Six ribs shape a survey aircraft's tailplane and carry its elevator. Positions are from the nose and the flat underside of the finished skin, which is 0.6 mm thick. The outside is 33 mm high at 66 mm and 22 mm at 181 mm, with an 11 mm nose radius.

A 16 mm carbon spar passes at 42 mm aft and 16 mm up. A closing web stands across the tail from 175 to 176 mm, and can be slotted. The elevator turns on a 3 mm rod at 188 mm aft and 10.6 mm up. Servo leads run spanwise at 108 and at 150 mm aft. On the two outermost ribs, an M3 tee nut for a fin's screw sits at 130 mm aft and 14 mm up. A stalled servo can load one hinge with 83 N along the chord. Skin and web are thin plywood; 300 ribs are needed a year.

One rib shape for all six places is simplest, so every rib has the fin's 4.5 mm tee-nut hole, although only the outer two use it.

The ribs are laser-cut from 3 mm birch plywood, which glues to skin, spar and web alike. The outline lies 0.7 mm inside the finished surface: 0.6 mm for the skin and 0.1 mm for glue. The spar's hole is 16.1 mm.

The rib's body stops at 175 mm, against the web. From there a tongue 10 mm high passes through the web's slot and ends round the hinge rod, in a 3.25 mm hole. Beside that hole (10 − 3.25) × 3 = 20 mm² of wood is left, so 83 N gives about 4 MPa.

Holes of 16, 14 and 12 mm behind the spar save weight, and the rear two let the servo leads through. Varnish seals the tongue and the edges of these three holes. The outline, the spar's hole and the edge against the web stay bare, because glue holds poorly on varnish.

CAD program (CadQuery, mm):

```python
"""Tail rib."""

import math
import cadquery as cq


def sin(a):
    return math.sin(math.radians(a))


def cos(a):
    return math.cos(math.radians(a))


GLUE = 0.1
SKIN = 0.6
RIB_T = 3
TAIL_FOIL = (181, ((100, 4), (11, 141), (40, 20), (180, 21)))  # the nose is as tight as the ply bends
ARC_GAP = 1
SHROUD = 7
TONGUE = (6, 10)
HINGE_Z = 10.6
HINGE_D = 3
TAIL_SPAR = (42, 16, 16)
TAIL_HOLES = ((78, 17, 16), (108, 16, 14), (150, 13, 12))
FIN_SCREW = (130, 14)
TEE_HOLE = 4.5


def foil_runs(foil):
    """Lengths of the flat underside and of the straight rear of the top."""
    edge, arcs = foil
    (lower, turn), (nose, _) = arcs[:2]
    first = edge - lower * sin(turn) - ARC_GAP * cos(turn) - nose * (1 - sin(turn))
    y, heading = edge - first, 180
    for k, (r, turn) in enumerate(arcs):
        y += ARC_GAP * cos(heading) * (k > 0) + r * (sin(heading) - sin(heading - turn))
        heading -= turn
    return first, (edge - y) / cos(heading)


def contour(start, first, arcs, last, inset):
    """From the underside's rear edge forward, round the nose and back along the top."""
    y, z, heading = start - first, inset, 180
    line = cq.Workplane("XY").moveTo(start, inset).lineTo(y, z)
    for k, (r, turn) in enumerate(arcs):
        r -= inset
        cy, cz = y + r * sin(heading), z - r * cos(heading)
        middle = heading - turn / 2
        heading -= turn
        y, z = cy - r * sin(heading), cz + r * cos(heading)
        line = line.threePointArc((cy - r * sin(middle), cz + r * cos(middle)), (y, z))
        run = ARC_GAP if k < len(arcs) - 1 else last
        y, z = y + run * cos(heading), z + run * sin(heading)
        line = line.lineTo(y, z)
    return line.close()


foil = TAIL_FOIL
spars = [TAIL_SPAR]
holes = [*TAIL_HOLES, (*FIN_SCREW, TEE_HOLE)]

hinge = (foil[0] + SHROUD, HINGE_Z)
first, last = foil_runs(foil)
piece = contour(foil[0], first, foil[1], last, SKIN + GLUE).extrude(RIB_T)

piece = piece.cut(
    cq.Workplane("XY")
    .box(TONGUE[0] + 1, 31, RIB_T, centered=False)
    .translate((foil[0] - TONGUE[0], -1, 0))
)
piece = piece.union(
    cq.Workplane("XY")
    .moveTo(foil[0] - TONGUE[0] - 2, HINGE_Z - TONGUE[1] / 2)
    .lineTo(hinge[0], HINGE_Z - TONGUE[1] / 2)
    .threePointArc((hinge[0] + TONGUE[1] / 2, HINGE_Z), (hinge[0], HINGE_Z + TONGUE[1] / 2))
    .lineTo(foil[0] - TONGUE[0] - 2, HINGE_Z + TONGUE[1] / 2)
    .close()
    .extrude(RIB_T)
)

piece = piece.cut(cq.Workplane("XY").moveTo(*hinge).circle((HINGE_D + 0.25) / 2).extrude(RIB_T))
for y, z, d in spars:
    piece = piece.cut(cq.Workplane("XY").moveTo(y, z).circle((d + 0.1) / 2).extrude(RIB_T))
for y, z, d in holes:
    piece = piece.cut(cq.Workplane("XY").moveTo(y, z).circle(d / 2).extrude(RIB_T))

result = piece
```
